- Secures the glass pane through which a drone's scanner looks down at the water.
- Datum: the pane's centre. The pane is 68 x 88 mm and 2 mm thick, glued into the scanner's shell, flush with the floor of a recess 72 x 106 mm.
- Screw holes for 2.2 mm thread-forming screws lie in that floor, 25 mm each side across and 48.5 mm each way along.
- The laser beam, 16 mm wide, swings 45° each way across the pane's width. Where it leaves the glass its edge reaches about 31.4 mm from the centre, and 1 mm more for each millimetre further out.
- The pane weighs 30 g and must stay put in a 3 g landing.
- Spray and grit from below; stray reflections are unwelcome.
- 60 a year.

Thickness costs view here: every millimetre of bezel lets the slanting beam spread by another. So it is flat 6061 sheet, 1 mm thick, laser-cut and anodised black to keep reflections down.

The opening is 66 mm wide. At the outer face the beam's edge reaches about 32.4 mm, and the 2.6 mm holes let the bezel shift 0.2 mm on its 2.2 mm screws. The beam would pass a 65 mm opening by only 0.1 mm, and a shifted bezel could clip it by 0.1 mm. At 66 mm, 0.4 mm is left at the worst shift; this must be checked on the first set. The bezel laps the glass by 1 mm on each long side. At the ends an 82 mm opening laps it by 3 mm.

Outside it measures 70 x 104 mm, with 1 mm of play all round in the recess. That leaves 2 mm strips along the sides, too narrow for screws, so all four 2.6 mm holes are in the 11 mm ends, beyond the glass. The pane's load is under 1 N at 3 g. Spray and grit are kept out by the glue, which must run all round the pane; the bezel itself seals nothing.

CAD program (CadQuery, mm):

```python
"""Window bezel. The origin is the middle of its outer face, 2 mm outside the pane's centre; z points in toward the glass."""

import cadquery as cq


def corners(x, y, centre=(0, 0)):
    return [(centre[0] + i * x, centre[1] + j * y) for i, j in ((1, 1), (-1, 1), (-1, -1), (1, -1))]


BEZEL, BEZEL_T, BEZEL_SCREWS, APERTURE = (70, 104), 1, corners(25, 48.5), (66, 82)  # the beam's edge reaches 32.4 from the middle, and the bezel can shift 0.2


def pad(size, z0, z1, r):
    return cq.Workplane("XY", origin=(0, 0, z0)).rect(*size).extrude(z1 - z0).edges("|Z").fillet(r)


result = (
    pad(BEZEL, 0, BEZEL_T, 3)
    .cut(pad(APERTURE, 0, BEZEL_T, 2))
    .cut(cq.Workplane("XY").pushPoints(BEZEL_SCREWS).circle(2.6 / 2).extrude(BEZEL_T))
)
```
